A tail boom on an unmanned aircraft has a square metal tube inside that carries its loads. This part is the lower half of the fairing round it. Datum: y from the aircraft's nose, depth below the parting plane.

- Upper half: meets this one edge to edge. Half width 7 mm at y 288, 47 from y 420 to 1,650, and 34 from y 1,940.
- Tail fairing: begins at y 2,300, 28 mm deep.
- Bolt ends hang 26.5 mm deep at y 409, 431, 1,689 and 1,711.
- Motor screws with 7 mm heads go in from below: four on a 50 mm circle at y 420 and at y 1,700, at 28° to the cross axis.
- Formers at y 615, 815, 1,290 and 1,490 reach the belly. Rain gets in from above.
- 40 a year, as light as practical.

The tube takes the loads, so this half only has to hold its shape and keep the air smooth. A two-metre shell at 40 a year suits PC-ABS sheet, thermoformed on one single-sided mould and routed. The wall is 1.2 mm.

The sides lean in by 3° from the parting, so that the shell leaves its mould. The belly is 43 mm deep amidships. At the motors it is 35 to 37 mm, which leaves at least 6 mm under the bolt ends, and it rises to the tail fairing's 28 mm.

Eight holes of 8.5 mm let the motor screws and their key through, so a motor comes off without opening the boom.

The formers would trap rain, so each of the five bays they make has a 6 mm drain: at y 600, 715, 1,050, 1,390 and 1,505.

The part in FreeCAD (millimetres):

```python
"""Boom lower skin."""

import FreeCAD as App
import Part
from FreeCAD import Vector
from math import cos, radians, sin, tan

RIM = 0.08
DRAFT = tan(radians(3))
BOOM_Z = 444
BOOM_WALL = 1.2
CONE_Y = 2300
BOOM = [  # y, half width, bottom, top, fullness above and below the parting
    (288, 7, 439, 448, 2.2, 2.2), (298, 17, 433, 454, 2.6, 2.5), (325, 30, 423, 461, 3.6, 3), (372, 43, 412, 466, 5, 4),
    (420, 47, 407, 466, 6, 4), (470, 47, 405, 466, 6, 5), (540, 47, 402, 475, 6, 5), (590, 47, 401, 478, 6, 5),
    (1520, 47, 401, 478, 6, 5), (1580, 47, 403, 475, 6, 5), (1650, 47, 406, 466, 6, 5), (1700, 46, 409, 466, 6, 4),
    (1750, 43, 414, 466, 5.5, 3.8), (1840, 37, 416, 471, 4.2, 3.2), (1940, 34, 416, 475, 3.4, 3), (2320, 34, 416, 475, 3.4, 3),
    (2500, 31, 418, 473, 2.7, 2.6), (2570, 24, 424, 467, 2.3, 2.3), (2600, 15, 432, 458, 2.1, 2.1), (2612, 5, 440, 448, 2, 2)]
BOOM_PARALLEL = [BOOM[k][0] for k in (7, 8, 14)]
ROTOR_Y = (420, 1700)
MOTOR_BOLTS = [(25 * cos(radians(a)), 25 * sin(radians(a))) for a in (28, 152, 208, 332)]
PLATE_Y = (715, 1390)
BOOM_DRAIN, BOOM_DRAINS_Y = 6, (600, *PLATE_Y, 1050, 1505)  # one in each bay that the plate formers part


def steps(a, b, count):
    return [a + (b - a) * k / count for k in range(count + 1)]


def ring(*runs):
    """A closed wire: each run of three points or more is a spline, and lines join the runs."""
    edges = []
    for run, after in zip(runs, runs[1:] + runs[:1]):
        if len(run) > 2:
            curve = Part.BSplineCurve()
            curve.interpolate(Points=run, Parameters=[float(k) for k in range(len(run))])
            edges.append(curve.toShape())
        if (after[0] - run[-1]).Length > 1e-6:
            edges.append(Part.LineSegment(run[-1], after[0]).toShape())
    return Part.Wire(edges)


def blend(rows, y):
    """The row at y, on curves through the given rows that never overshoot them."""
    ys = [r[0] for r in rows]
    k = max(0, min(len(rows) - 2, sum(s <= y for s in ys) - 1))
    h, t = ys[k + 1] - ys[k], (y - ys[k]) / (ys[k + 1] - ys[k])
    out = []
    for i in range(1, len(rows[0])):
        rates = [(rows[j + 1][i] - rows[j][i]) / (ys[j + 1] - ys[j]) for j in (max(k - 1, 0), k, min(k + 1, len(rows) - 2))]
        p, q = (2 * a * b / (a + b) if a * b > 0 else 0 for a, b in zip(rates, rates[1:]))
        out.append((1 - t) ** 2 * ((1 + 2 * t) * rows[k][i] + t * h * p) + t * t * ((3 - 2 * t) * rows[k + 1][i] + (t - 1) * h * q))
    return out


def oval(w, h, n, t):
    """A point of a superellipse, t degrees round from its side."""
    c, s = cos(radians(t)), sin(radians(t))
    r = (abs(c) ** n + abs(s) ** n) ** (-1 / n)
    return w * r * c, h * r * s


def boom_bottom(y, t):
    """Drawn upside down, as it is formed."""
    w, bottom, _, _, n = blend(BOOM, y)
    x, z = oval(w, BOOM_Z - bottom, n, t)
    return Vector(x * (1 - DRAFT * z / w), y, z)


def normal(surface, y, t):
    return (surface(y + 0.05, t) - surface(y - 0.05, t)).cross(surface(y, t + 0.05) - surface(y, t - 0.05)).normalize()


def under(surface, y, t, depth=0):
    """The point of the section at y that lies depth under the surface."""
    if not depth:
        return surface(y, t)
    n = normal(surface, y, t)
    return surface(y, t) - Vector(n.x, 0, n.z) * (depth / (1 - n.y ** 2))


def faired(surface, stations, angles, depth, skirt):
    """The solid that lies depth under a surface, with a drafted skirt beyond its parting."""
    sections = []
    for y in stations:
        run = [under(surface, y, t, depth) for t in angles]
        out = (run[-1] - run[0]).normalize() * (skirt.Length * DRAFT)
        sections.append(ring(run, [run[-1] + skirt + out], [run[0] + skirt - out]))
    return Part.makeLoft(sections, True, False, False, 8)


def boom_body(surface, depth=0):
    """Nose, parallel middle, taper and parallel tail."""
    tip, (front, back, tail) = BOOM[0][0] + depth, BOOM_PARALLEL
    lengths = [tip + (front - tip) * s ** 1.6 for s in steps(0, 1, 28)], (front, back), steps(back, tail, 34), (tail, CONE_Y + 20)
    skirt = Vector(0, 0, -15 if depth else -3)
    nose, *rest = [faired(surface, stations, steps(0, 180, 24), depth, skirt) for stations in lengths]
    return nose.fuse(rest).Solids[0]


def boom_lower_cuts():
    """Ways for a key to the motor screws, and drains along the belly."""
    cuts = [Part.makeCylinder(4.25, 60, Vector(x, at + y, 0)) for at in ROTOR_Y for x, y in MOTOR_BOLTS]
    cuts += [Part.makeCylinder(BOOM_DRAIN / 2, 60, Vector(0, y, 0)) for y in BOOM_DRAINS_Y]
    return cuts


surface = boom_bottom
cuts = boom_lower_cuts()

skin = boom_body(surface).cut(boom_body(surface, BOOM_WALL))
skin = skin.common(Part.makeBox(200, CONE_Y - 2 * RIM, 100 - RIM, Vector(-100, 0, RIM)))
skin = skin.cut(cuts)

result = skin
Part.show(result)
```
